Four M3 × 20 socket screws clamp each lift propeller of a drone to its motor, and their small heads would sink into the carbon hub. Design the piece that goes between. The hub is 44 mm in diameter and 12 thick, with a 10 mm centre bore. From the propeller's axis the screws stand on a 23 mm circle, at 90° to each other. The motor's threads are 7 mm deep, and the screws should keep at least 6 mm in them.

The motor's torque peaks at 4.5 N m, and thrust presses the propeller against the motor. It spins at up to 5,500 rpm in rain and dust, so it has to be balanced. Each drone has four lift propellers, which makes 400 a year.

A screw head of 5.5 mm round a 3.2 mm hole bears on only 16 mm². One common disc under all four heads touches the hub over about 800 mm², but the load does not spread that far. Through 2 mm of metal it widens at about 45°, from the 5.5 mm head to a circle of 9.5 mm. That is about 63 mm² a screw, or 250 mm² in all, so the carbon sees a quarter of the pressure under a bare head. That clamping is what carries the 4.5 N m by friction.

The thickness follows from the screw: 20 mm less the 12 mm hub and 6 mm of thread leaves exactly 2 mm. I use 6061-T6, laser-cut flat, which is stiff enough at that thickness and light on a spinning hub.

At 34 mm in diameter there is 2.75 mm of metal outside each head, and the disc stays inside the 44 mm hub, out of the way of the blades. The four holes are 3.2 mm, close to the screws, so the disc cannot sit far off centre. The centre hole repeats the hub's 10 mm. The shape is symmetrical, so it is balanced as cut and fits either way up. It is tumbled and anodised.

The part in CadQuery (millimetres):

```python
"""Hub washer."""

import cadquery as cq

HUB_PCD = 23
TRAY = (100, 62, 2)

result = (
    cq.Workplane("XY")
    .circle(17)
    .extrude(TRAY[2])
    .faces(">Z")
    .workplane(origin=(0, 0, TRAY[2]))
    .polarArray(HUB_PCD / 2, 45, 360, 4)
    .hole(3.2)
    .faces(">Z")
    .workplane(origin=(0, 0, TRAY[2]))
    .hole(10)
)
```
